- Covers a small electronics box and screw heads behind the heel of a powered walking shoe. It keeps out knocks and fingers; it carries no load.
- Datum: the floor under the middle of the ankle; y backward, z up. The ankle axis is at z = 78.
- A metal block has its back face at y = 92 and its top at z = 106. M3 threads lie in the back face at x = ±30, z = 82.
- A post in the block's middle stands back to y = 101, and its two screw heads, 10.5 mm wide at z = 67 and 97, to 104.3.
- The box, 28 × 14 × 10 mm, sits on the post at z = 106 with its centre at y = 94. It needs 5 mm above it for a plug.
- A 4 mm cable arrives from the left on one foot and from the right on the other, at about y = 95, z = 109.
- With the toe 30° down, the calf fills the space up to 35 mm behind the shank's line.
- 120 a year, one shape for both feet.

A thin hood with bosses and slots, 120 times a year, suits sintered PA12: it needs no tool, and 2 mm walls are enough for a part that only takes knocks. It is painted.

The hood is 80 mm wide and reaches from z = 60 to 126. Its inside ends at y = 105, just behind the post's screw heads, and 8 mm above the box. Below the block's top it covers only the back; above, it comes forward to y = 76 and closes the front. The back and side walls run down to z = 60 because the post's lower screw head reaches down to z = 61.75; a hood that ended at z = 72 would leave 10 mm of it bare.

That upper front edge is what nears the calf. With the toe 30° down it lies 76 cos 30° − 48 sin 30° = 42 mm behind the shank's line, so at least 7 mm remain once the edge is rounded. The top corners slope inward.

Two 10 mm bosses stand on the block's back face, with the screw heads sunk. Both side walls have a slot that is open below, so the cap drops over a cable from either side.

CAD program (OpenSCAD, mm):

```openscad
// Heel cap.

$fn = 96;
eps = 0.01;

CLEAR_3 = 3.4;
WALL = 2;
HEEL_Y = 76;
HEEL_Z = 82;
HEEL_H = 48;
HEEL_T = 16;
CAP_SCREW = 30;
POST_Y = 87;
POST_T = 14;
ROUND = 3;

HEEL_TOP = HEEL_Z + HEEL_H / 2;
HEEL_BACK = HEEL_Y + HEEL_T;
POST_BACK = POST_Y + POST_T;
CAP_BACK = POST_BACK + 6;
CAP_SEAT = HEEL_BACK + 10.5;
CAP_LOW = HEEL_Z - 22;  // down past the post's lower screw head

// The rows of a right half, followed by their mirror image.
function both_sides(half) = [
    each half,
    for (k = [len(half) - 1 : -1 : 0]) [-half[k][0], half[k][1], half[k][2]]
];

function xy(row) = [row[0], row[1]];
function unit(v) = v / norm(v);

// Points of the arc that rounds a corner of a counterclockwise outline.
function corner(before, at, after) =
    let (
        p = xy(at),
        r = at[2],
        u = unit(p - xy(before)),
        v = unit(xy(after) - p),
        turn = atan2(u[0] * v[1] - u[1] * v[0], u * v),
        centre = p - u * r * tan(turn / 2) + r * [-u[1], u[0]],
        start = atan2(u[1], u[0]) - 90,
        steps = ceil(turn * $fn / 360)
    )
    r == 0 ? [p] : [
        for (k = [0 : steps])
            let (a = start + turn * k / steps)
            centre + r * [cos(a), sin(a)]
    ];

// A polygon (x, y, corner radius).
module outline(rows) {
    n = len(rows);
    polygon([for (k = [0 : n - 1]) each corner(rows[(k + n - 1) % n], rows[k], rows[(k + 1) % n])]);
}

// A rectangle with round corners about x, y.
module pane(x, y, w, h, r) {
    translate([x, y])
        offset(r = r) offset(delta = -r) square([w, h], center = true);
}

// Extrudes a profile drawn in x and z from y = start to y = end.
module front_prism(start, end) {
    rotate([90, 0, 0])
        translate([0, 0, -end])
            linear_extrude(end - start) children();
}

module posts(d, start, end) {
    for (x = [-CAP_SCREW, CAP_SCREW])
        front_prism(start, end) translate([x, HEEL_Z]) circle(d = d);
}

module block(xs, ys, zs) {
    translate([xs[0], ys[0], zs[0]])
        cube([xs[1] - xs[0], ys[1] - ys[0], zs[1] - zs[0]]);
}

module plan(inset, low) {
    outline(both_sides([
        [40 - inset, low, 0],
        [40 - inset, HEEL_TOP + 8 - inset / 2, 6],
        [24 - inset / 2, HEEL_TOP + 20 - inset, 10]
    ]));
}

// The outer body, rounded along its front and back edges but square at the bottom.
module body() {
    steps = $fn / 4;
    difference() {
        hull()
            for (k = [0 : steps]) {
                a = 90 * k / steps;
                setback = ROUND * (1 - sin(a));
                front_prism(HEEL_Y + setback, CAP_BACK - setback)
                    offset(delta = -ROUND * (1 - cos(a))) plan(0, CAP_LOW - 10);
            }
        block([-50, 50], [HEEL_Y - 1, CAP_BACK + 1], [CAP_LOW - 20, CAP_LOW]);
    }
}

difference() {
    union() {
        difference() {
            body();
            front_prism(HEEL_Y + WALL, CAP_BACK - WALL) plan(WALL, CAP_LOW - 1);
            block([-50, 50], [0, HEEL_BACK], [0, HEEL_TOP]);
        }
        posts(10, HEEL_BACK, CAP_BACK - 1);
    }
    posts(6.5, CAP_SEAT, CAP_BACK + eps);
    posts(CLEAR_3, HEEL_BACK - eps, CAP_BACK + eps);
    for (x = [36, -50])  // cable slots
        translate([x, 0, 0])
            rotate([90, 0, 90])
                linear_extrude(14) pane(HEEL_BACK + 2, HEEL_TOP - 23, 8, 60, 3);
}
```
